The wrist end of a robot forearm is a cast barrel lying across a tube. One end of the barrel is open for the joint's electronics and needs a removable closure that continues the arm's shape.

Datum: where the barrel's axis (y) crosses the tube's axis (z, positive toward the tool). At the opening the barrel's radius is 43.8 mm. The tube has a radius of 38 mm and runs toward −z. The casting's edge lies at y = −9.5, then curves outward along the tube and leaves its surface near z = −85.

Seats tapped M3 face −y at (x, y, z) = (0, −10, 38.5), (±31.5, −10, −23) and (0, −29, −77). A 60 mm circuit board sits inside, and its wires reach y = −58.

Expect knocks and workshop dust but no arm load. Quantity: 1,000 a year.

All four seats face the same way, so the cap can be drawn from its mould along y. The barrel helps, since it narrows from 43.8 mm radius at the seam toward its closed end. I mould the cap in PC-ABS with a 2.5 mm skin.

The end lies at y = −81, so the inside reaches −78.5 and clears the wires by about 20 mm. Its outer edge is rounded at 17 mm. A tail runs down the tube to about z = −85 and closes the curved part of the opening.

The rim lies at y = −10 and rests on three of the seats; the tail rests on the fourth. That leaves a 0.5 mm seam to the casting's edge, so the four seats set the cap's position and not the long curved edge. Left open, the seam lets workshop dust in to the circuit board, so I fill it with silicone, dispensed as a bead all round the casting's edge just before the cap goes on. It is a neutral-cure grade of the alkoxy kind, which doesn't corrode copper or craze PC-ABS, as oxime grades can. The screws are tightened while the bead is wet, so that it is pressed out from under the seats. Whoever takes the cap off cuts the bead, and lays a new one when the cap goes back.

M3 screws pass through 3 mm of plastic. Three sit in drafted scallops open to the side. The fourth, in the tail, has a round drafted pocket.

The part in build123d (millimetres):

```python
"""Forearm cap."""

import functools
import math
from types import SimpleNamespace as Sizes
from build123d import *

LINK = 400  # from the elbow's axis to J5, the barrel's axis, along the tube
HERE = Location()
TO_Y = Rot(-90, 0, 0)
TO_MINUS_Y = Rot(90, 0, 0)
SKIN = 2.5  # mouldings
CAST_R = 2
COVER_SEAT = 3
RING_Z = 192
TUBE = [(43.7, RING_Z - LINK - 1), (40, -160), (38, -110), (38, -60), (38, -10)]  # the forearm: r, z from J5
BARREL_SEAM, BARREL_END = 72, -81  # the J5 barrel along y
BARREL_R, BARREL_SEAM_R, BARREL_END_R, BARREL_EDGE, BARREL_BLEND = 44, 40.5, 38.5, 17, 18
CAP_Y, CAP_TAIL = -10, (-47, -86, -44)  # the silver cap's seam; z where its tail begins, z and y where it ends
CAP_SCREWS = [(0, CAP_Y, 38.5), (31.5, CAP_Y, -23), (-31.5, CAP_Y, -23), (0, -29, -77)]  # where they seat on the casting
CLEAR = {2.5: 2.9, 3: 3.4, 4: 4.5, 5: 5.5, 6: 6.6, 8: 9, 10: 11, 12: 14}


def chamfered(points):
    """The corners of an outline; a negative third number breaks that corner."""
    out = []
    for k, p in enumerate(points):
        if len(p) == 3 and p[2] < 0:
            for q in (points[k - 1], points[(k + 1) % len(points)]):
                share = -p[2] / math.dist(p[:2], q[:2])
                out.append((p[0] + (q[0] - p[0]) * share, p[1] + (q[1] - p[1]) * share))
        else:
            out.append(p)
    return out


def outline(points, plane=Plane.XY):
    """A closed sketch through (u, v) corners; a positive third number rounds that corner."""
    points = chamfered([p for p, q in zip(points, [*points[1:], points[0]]) if math.dist(p[:2], q[:2]) > 0.001])
    with BuildSketch(plane) as sketch:
        with BuildLine():
            Polyline(*[p[:2] for p in points], close=True)
        make_face()
        for u, v, radius in (p for p in points if len(p) == 3):
            fillet(sketch.vertices().sort_by_distance((u, v, 0))[0], radius)
    return sketch.sketch


def meridian(at):
    return Plane(at * Plane.XZ.location)


def axis_of(at):
    return Axis(at.position, Plane(at).z_dir)


def spin(points, at=HERE, mode=Mode.ADD):
    """Revolves half a section, given as (r, z) corners, about the z of its place."""
    revolve(outline(points, meridian(at)), axis_of(at), mode=mode)


def flowing(points, corners, at=HERE):
    """Half the section of a round piece whose side is one curve through (r, z), closed by straight lines."""
    with BuildSketch(meridian(at)) as sketch:
        with BuildLine():
            Spline(*points)
            Polyline(points[-1], *corners, points[0])
        make_face()
    return sketch.sketch


def band(inner, outer, low, high, edge=0):
    """The section of a plain ring, from its diameters, with broken edges."""
    return [(d / 2, z, -edge) if edge and d else (d / 2, z) for d, z in ((inner, low), (outer, low), (outer, high), (inner, high))]


def drilled(places, d, depth, **more):
    """Holes that go from each place down its -z. through: they break out at depth. bore: (d, depth) of a counterbore. sink: d of a countersink. above: how far metal stands over the place."""
    return Sizes(**{**dict(places=places, d=d, depth=depth, through=True, thread=0, pitch=0, reamed=False, bore=None, sink=0, above=0.0), **more})


def drill_depth(h):
    """How deep the drill of a blind hole goes at its full diameter."""
    return h.depth + (1.5 * h.pitch + 0.2 if h.thread else 0.8 if h.reamed else 0)


def drill_size(h):
    return round(h.d - h.pitch + 0.001, 2 if h.d < 3 else 1) if h.thread else round(h.d - 0.2, 1) if h.reamed else h.d


def drill(holes):
    """Cuts patterns of holes in the piece that is being built."""
    for h in holes:
        r, core, top = h.d / 2, drill_size(h) / 2, h.above + 0.2
        mouth = [(h.bore[0] / 2, top), (h.bore[0] / 2, -h.bore[1]), (r, -h.bore[1])] if h.bore else [(h.sink / 2 + top, top), (r, r - h.sink / 2)] if h.sink else [(r, top)]
        end = [(r, -h.depth - 0.3), (0, -h.depth - 0.3)] if h.through else [(r, -h.depth), *([(core, -h.depth), (core, -drill_depth(h))] if core < r else []), (0, -drill_depth(h) - 0.6 * core)]
        with BuildPart(mode=Mode.PRIVATE) as cutter:
            spin([(0, top), *mouth, *end])
        add([place * cutter.part for place in h.places], mode=Mode.SUBTRACT)


def scallop(r, low, high, reach=12):
    """A drafted slot that is open toward +x."""
    with BuildPart() as part:
        with BuildSketch(Plane.XY.offset(low)):
            SlotCenterPoint((reach / 2, 0), (0, 0), 2 * r)
        extrude(amount=high - low, taper=-1)
    return part.part


@functools.cache
def forearm_body(less, front):
    """Tube and barrel with their blend, a wall inside the skin; the barrel ends at y = front."""
    end = (BARREL_END_R - less, BARREL_END + less)
    with BuildPart() as part:
        with BuildSketch(meridian(TO_Y * Rot(0, 0, -90))) as section:
            with BuildLine():
                ThreePointArc(end, (BARREL_R - less, 5), (BARREL_SEAM_R - less, BARREL_SEAM + 1))
                Polyline((BARREL_SEAM_R - less, BARREL_SEAM + 1), (0, BARREL_SEAM + 1), (0, end[1]), end)
            make_face()
            fillet(section.vertices().sort_by_distance((*end, 0))[0], BARREL_EDGE - less)
        revolve(axis=Axis.Y)
        revolve(flowing([(r - less, z) for r, z in TUBE], [(0, TUBE[-1][1]), (0, TUBE[0][1])], Rot(0, 0, 90)), Axis.Z)
        fillet(part.edges().filter_by(GeomType.BSPLINE).filter_by(lambda e: e.bounding_box().min.Z > -60 and e.bounding_box().max.Z < 0), BARREL_BLEND + less)
        if front < BARREL_SEAM:
            spin(band(0, 2 * BARREL_R + 4, front, BARREL_SEAM + 5), TO_Y, Mode.SUBTRACT)
            fillet(part.edges(Select.NEW), CAST_R)
    return part.part


def cap_zone(gap, margin=15):
    """All that lies on the cap's side of its seam, grown by a gap."""
    y, (begin, end, tip) = CAP_Y + gap, CAP_TAIL
    with BuildPart() as zone:
        with BuildSketch(Plane.YZ):
            with BuildLine():
                tail = TangentArc((y, begin), (tip, end - gap), tangent=(0, -1))
                Polyline(tail @ 1, (BARREL_END - margin, end - gap - 4), (BARREL_END - margin, BARREL_R + margin), (y, BARREL_R + margin), (y, begin))
            make_face()
        extrude(amount=BARREL_R + margin, both=True)
    return zone.part


def cap_screws():
    """Where the cap's screws seat on the casting; x looks outward."""
    return [Pos(p) * TO_MINUS_Y * Rot(0, 0, math.degrees(math.atan2(p[2], p[0]))) for p in CAP_SCREWS]


def forearm_outside():
    return forearm_body(0, BARREL_SEAM + 1)


@functools.cache
def forearm_cap_outside():
    with BuildPart() as part:
        add(forearm_outside())
        add([p * scallop(3.2, COVER_SEAT, 80) for p in cap_screws()[:3]], mode=Mode.SUBTRACT)
        spin([(0, COVER_SEAT), (3.1, COVER_SEAT), (3.3, 14), (0, 14)], cap_screws()[3], Mode.SUBTRACT)
    return part.part


@functools.cache
def forearm_cap_room():
    with BuildPart() as part:
        add(forearm_body(SKIN, BARREL_SEAM + 1))
        add([p * scallop(5, -2, 80) for p in cap_screws()[:3]], mode=Mode.SUBTRACT)
        spin([(0, 0), (4.7, 0), (4.9, 12), (0, 12)], cap_screws()[3], Mode.SUBTRACT)
    return part.part


def forearm_cap_holes():
    return [drilled([p * Pos(0, 0, COVER_SEAT) for p in cap_screws()], CLEAR[3], COVER_SEAT)]


with BuildPart() as cap:
    add(forearm_cap_outside())
    add(cap_zone(0), mode=Mode.INTERSECT)  # the 0.5 seam to the casting is filled with a dispensed silicone bead, which is not drawn
    add(forearm_cap_room(), mode=Mode.SUBTRACT)
    drill(forearm_cap_holes())

result = cap.part
```
